A drone's folding propeller has two blades, each turning on its own shoulder screw. The screws stand in a hub below the blades; this part joins them above, so that they are held at both ends.

- The shoulders are 5 mm in diameter, 28 mm either side of the rotor's axis.
- Shoulder length is 15 mm. Hub, washers and blade root fill 13 mm of it, with the spring washer on top at its working height.
- At 5,670 rpm each blade pulls outward with 1.6 kN. Half of that comes to this part.
- Four M3 screws hold the hub to the motor, 10 mm from the axis: two on the line through the blades and two square to it. Their heads are 5.7 mm across. They go in, and come out, with the propeller already assembled.
- It spins, so it must be light and balanced.
- Quantity: 900 a year.

The part is a tie between two screws, so a flat strip is enough. It is laser-cut from 2 mm 7075-T6 sheet, which fills the space left on the shoulders, and the two 5 mm holes are reamed in a jig for a close fit.

The motor screws set the plan. The two beside the blades' line have heads that begin 10 - 2.85 = 7.15 mm from it, so a strip 14 mm wide just lets them pass. The two on the line go in through a slot, 30 × 7 mm, in the middle.

That slot leaves two bands of 3.5 mm. They carry 800 N over 14 mm², or 57 MPa. At the screw holes the edge bears 800 / (5 × 2) = 80 MPa. Both are low for this alloy.

The ends are round about the holes, which makes the strip 70 mm long. It is symmetrical about the rotor's axis, so it adds no imbalance.

CAD program (CadQuery, mm):

```python
"""Propeller cap."""

import cadquery as cq

SIDES = (1, -1)
BLADE_X = 28
PROP_CAP_T = 2
SHOULDER_D = 5
PROP_CAP_W = 14


def make_propeller_cap():
    """Ties the two blade screws together, and takes half of the blades' pull."""
    return (
        cq.Workplane("XY")
        .slot2D(2 * BLADE_X + PROP_CAP_W, PROP_CAP_W)
        .pushPoints([(0, 0)])
        .slot2D(30, 7)
        .pushPoints([(s * BLADE_X, 0) for s in SIDES])
        .circle(SHOULDER_D / 2)
        .extrude(PROP_CAP_T)
    )


result = make_propeller_cap()
```
